Design the middle body of a 60 mm square servo motor, 100,000 a year. Datum: its front face, on the axis; it ends at 84.2 mm. Right and left, and x before y, are as seen from behind.

- Stator: 55.1 mm steel pack, from 17 to 69 mm, inserted from the rear. Hold it true up to 110 °C against 3.82 N m; a 3 x 3 x 6 key at 66.7 mm on top may help.
- End pieces: spigots for 53 mm in front and 55 mm behind, 3.5 mm long.
- M3 screws, entering ≤8 mm: four in front at (17, 27) and its quarter turns; the same behind, plus their mirror images.
- M5 heads, 8.5 mm wide, on a 70 mm circle on the diagonals, are driven past the body.
- On top, under a cap with a gasket, 24.4 mm wide and from 61.5 to 82.7 mm: two M2.5 at 72.1 mm, 8.3 either side; M3 earth at 74.3, 2.6 to the right; an 11 x 2.7 plug passes down at 79.1, 2 to the left.

Oil mist outside; the body carries the heat away.

Everything outside runs straight along the motor, so the body is sawn from a 6063-T6 extrusion and only the ends, fits, threads and slots are machined. The corners are relieved from 20 mm off the middle, which clears the M5 heads by 0.5 mm. The wall is 2.5 mm at the flats and about 2.1 mm at the reliefs.

The bore is 55 H6 from the rear and 53 mm in front. The step at 17 mm is the stator's stop. The pack is shrunk in with 0.1 mm. At 110 °C the aluminium outgrows it by 12e-6 x 90 x 55 = 0.06 mm, and a wide bore takes another 0.02 mm. The little grip left is why the key has a slot through the wall.

M3 threads run 9.5 mm deep in 12 mm holes, with 1.5 mm of metal to the flat. The plug's slot is 12.8 x 3.5 mm. The earth's pad, both end faces and the fits stay unpainted, as the end pieces are earthed through those faces.

CAD program (CadQuery, mm):

```python
"""Housing. Z runs from its front face to the rear, and Y is up.

A station (..._AT) is a distance from the motor's mounting face, which lies HOUSING_AT in front of the housing.
"""

from math import cos, radians, sin, tan
import cadquery as cq

FRAME = 60
FLAT, EDGE_R, RELIEF_R = 20, 2, 3.2  # the corner reliefs clear M5 socket heads
HOUSING_AT = 8.5
BRACKET_AT = 92.7
SCREW_NEAR, SCREW_FAR = 17, 27  # body screws stand in a pinwheel, the cover's in its mirror image
LEAD_IN = 0.5
SPIGOT_D = 53
SHEET_T = 0.5
SHEETS = 104
STACK_AT = 25.5
STATOR_D = 55
LOCK_KEY, LOCK_KEY_L, LOCK_KEY_AT, LOCK_KEY_PLAY = 3, 6, 75.2, 0.04  # DIN 6885 A 3 x 3 x 6, through the housing into the yoke, under the power cap
BOBBIN_SEAT = 0.05
END_PLAY = 0.7
WRAP_H = 0.8
TERMINAL_TO = 5.5
RING_BOARD_T = 1.2
HEADER_ASIDE = -2
BLADE_T = 2.7
BLADE_LIFT = 0.6
STACK_L = SHEETS * SHEET_T
WINDOW_L = STACK_L + END_PLAY
BOBBIN_AT = STACK_AT - BOBBIN_SEAT + WINDOW_L / 2
RING_BOARD_AT = BOBBIN_AT + WINDOW_L / 2 + TERMINAL_TO + WRAP_H
HOUSING_L = BRACKET_AT - HOUSING_AT
PORT_THREAD_L, PORT_DEPTH = 9.5, 12
SLOT_AT, SLOT_L, SLOT_W, SLOT_R = RING_BOARD_AT + RING_BOARD_T + BLADE_LIFT + BLADE_T / 2, 3.5, 12.8, 1.6  # way for the stator's plug
CAP_AT = 80.6
CAP_SCREW = 8.3
EARTH = (2.2, 2.6)


def polar(r, angle):
    return r * cos(radians(angle)), r * sin(radians(angle))


def turn(point, angle):
    c, s = polar(1, angle)
    return point[0] * c - point[1] * s, point[0] * s + point[1] * c


def slope(depth, angle):
    return depth * tan(radians(angle))


BODY_SCREWS = [turn((SCREW_NEAR, SCREW_FAR), 90 * k) for k in range(4)]
COVER_SCREWS = [(-x, y) for x, y in BODY_SCREWS]
CAP_SCREWS = [(0, CAP_SCREW), (0, -CAP_SCREW)]


def turned(corners):
    """An outline of (radius, z), revolved about Z."""
    return cq.Workplane("XZ").polyline(corners).close().revolve(360, (0, 0), (0, 1))


def bar(width, height):
    return cq.Workplane("XY").box(width, height, HOUSING_L, centered=(True, True, False)).edges("|Z").fillet(EDGE_R)


def housing_bore():
    front, rear, shoulder = SPIGOT_D / 2, STATOR_D / 2, STACK_AT - HOUSING_AT
    return [(rear + LEAD_IN, HOUSING_L), (rear, HOUSING_L - 2 * LEAD_IN), (rear, shoulder), (front, shoulder), (front, 2 * LEAD_IN), (front + LEAD_IN, 0)]


def tapped_holes(points, d, pitch, thread_l, depth, top, way):
    """Blind tapped holes that enter at z = top and run along way."""
    core = (d - pitch) / 2
    steps = [(0, 0), (d / 2, 0), (d / 2, thread_l), (core, thread_l), (core, depth), (0, depth + slope(core, 20))]
    hole = turned([(r, top + way * z) for r, z in steps]).val()
    return cq.Workplane("XY").pushPoints(points).eachpoint(lambda loc: hole.moved(loc))


housing = (
    bar(FRAME, 2 * FLAT)
    .union(bar(2 * FLAT, FRAME))
    .edges("|Z")
    .filter(lambda e: max(abs(e.Center().x), abs(e.Center().y)) < FLAT + 0.01)
    .fillet(RELIEF_R)
    .cut(turned([(0, HOUSING_L), *housing_bore(), (0, 0)]))
    .cut(tapped_holes(BODY_SCREWS, 3, 0.5, PORT_THREAD_L, PORT_DEPTH, 0, 1))
    .cut(tapped_holes(BODY_SCREWS + COVER_SCREWS, 3, 0.5, PORT_THREAD_L, PORT_DEPTH, HOUSING_L, -1))
)

# under the power cap: the plug's slot, the key's slot and the threads
top = cq.Plane(origin=(0, FRAME / 2, -HOUSING_AT), xDir=(0, 0, 1), normal=(0, 1, 0))
plug_slot = (
    cq.Workplane(top)
    .center(SLOT_AT, HEADER_ASIDE)
    .rect(SLOT_L, SLOT_W)
    .extrude(-FLAT / 2)
    .edges("|Y")
    .fillet(SLOT_R)
)
key_slot = (
    cq.Workplane(top)
    .center(LOCK_KEY_AT, 0)
    .slot2D(LOCK_KEY_L + LOCK_KEY_PLAY, LOCK_KEY + LOCK_KEY_PLAY)
    .extrude(-FLAT / 2)
)
cap_threads = (
    cq.Workplane(top)
    .center(CAP_AT, 0)
    .pushPoints(CAP_SCREWS)
    .circle(2.5 / 2)  # M2.5
    .extrude(-FLAT / 2)
)
earth_thread = (
    cq.Workplane(top)
    .center(CAP_AT, 0)
    .pushPoints([EARTH])
    .circle(3 / 2)  # M3
    .extrude(-FLAT / 2)
)

result = housing.cut(plug_slot).cut(key_slot).cut(cap_threads).cut(earth_thread)
```
